Between the wheels of a toy tank, inside each loop of track, the flat side of the body is bare. A pod should fill that space and give the side some depth.

Datum: a point on the body's side, midway between the axles and 0.4 mm below them.

- The wall is 1.4 mm thick, with two round 3.5 mm holes at datum height, 10 mm forward and 7 mm rearward.
- The wall is flat down to 5.9 mm below the datum. From there it turns inward to the belly, and 9.5 mm below the datum it lies 2.4 mm further in.
- The wheels' rims begin 24.4 mm forward and rearward.
- The track's lugs pass 15.6 mm above and 14.8 mm below.
- The same piece must serve both sides, turned over, with its front still forward.
- Children will grip the tank here, so it must not pull off or cave in.
- 200,000 a year.

One piece serves both sides if it is symmetric about its long axis, so the pod is a teardrop with the same curve above and below and its blunt end forward. At the wall it is about 38 mm long and 11.4 high, which leaves more than 5 mm to the wheels and 9 to the track.

The wheels and track would leave room for 19 mm, but the wall doesn't. Its flat ends 5.9 mm below the datum, and a rim that reached 9.5 mm would stand up to 2.4 mm off the body at its lower edge, where a child's fingernails can get behind it and pull. This rim reaches 5.7 mm, so all of it lies on the flat. The tail is well rounded, because the pod's outer edge curves in 1.4 mm there too.

It is a hollow cup in black ABS, injection moulded, with 1.2 mm walls and 6.8 mm deep. Its sides slope in by 1 mm toward the face, so it leaves the mould easily, and the outer edge is rounded for hands.

Two pegs run from the inside of the face to 2 mm beyond the rim, through the body's wall, where they are cemented. They also prop the face against a squeeze. They start at 3.4 mm for the 3.5 mm holes, and are cored with a 2.3 mm hole, so that their walls have the usual 0.7 mm where they meet the 1.2 mm face. A 1.55 mm core would leave 1.1 mm there, and faint marks might show. At its thin end each peg still has 4.9 mm² of ABS, which at 40 MPa holds about 200 N.

The model, in CadQuery:

```python
"""Side pod. The origin is the datum; x points rearward and z out of the wall."""

import math
import cadquery as cq

THIN = 1.2  # the pod's wall
RIB_DRAFT = 0.7
POD_CORE_D = 2.3  # leaves the pegs' walls 0.7 thick at the face
POD = ((17.6, 0), (15.5, 3), (8, 4.3), (-2, 4.6), (-11, 4.7), (-16.3, 3.6), (-18, 0))  # half outline, tail to nose; the rim lies 1 outside it, and the wall is flat to 5.9
POD_H = 6.8
POD_PEGS = (-10, 7)
POD_PEG_D = 3.4


def post(d, length, draft=RIB_DRAFT):
    """A boss or a cored hole of diameter d where it starts, which narrows by its draft."""
    tip = d / 2 - length * math.tan(math.radians(draft))
    return cq.Solid.makeCone(d / 2, tip, length)


def egg(half, count=32):
    """Points and outward normals round a symmetric plan that is given by its +y half."""
    points = [*half, *((x, -y) for x, y in half[-2:0:-1])]
    line = cq.Edge.makeSpline([cq.Vector(x, y, 0) for x, y in points], periodic=True)
    return [
        (line.positionAt(k / count), line.tangentAt(k / count).cross(cq.Vector(0, 0, 1)))
        for k in range(count)
    ]


def ring(points):
    edge = cq.Edge.makeSpline(points, periodic=True, parameters=list(range(len(points) + 1)))
    return cq.Wire.assembleEdges([edge])


def pod_skin(inset, start):
    edge = [(0.0, -1.0), (POD_H - 1.4, 0), (POD_H - 0.7, 0.25), (POD_H - 0.2, 0.7), (POD_H, 1.4)]  # height, inset
    rows = [(start, -1.0 + inset), (POD_H - inset, inset)] if inset else edge
    outline = egg(POD, 48)
    rings = [ring([p - n * step + cq.Vector(0, 0, z) for p, n in outline]) for z, step in rows]
    return cq.Solid.makeLoft(rings, True)


# hollow pegs
pegs = cq.Workplane("XY", origin=(0, 0, -2)).pushPoints([(x, 0) for x in POD_PEGS])
peg = post(POD_PEG_D, POD_H + 1, draft=-RIB_DRAFT)
core = post(POD_CORE_D, POD_H + 2 - THIN)

result = (
    cq.Workplane(obj=pod_skin(0, 0))
    .cut(cq.Workplane(obj=pod_skin(THIN, -0.1)))
    .union(pegs.eachpoint(lambda loc: peg.moved(loc)))
    .cut(pegs.eachpoint(lambda loc: core.moved(loc)))
)
```
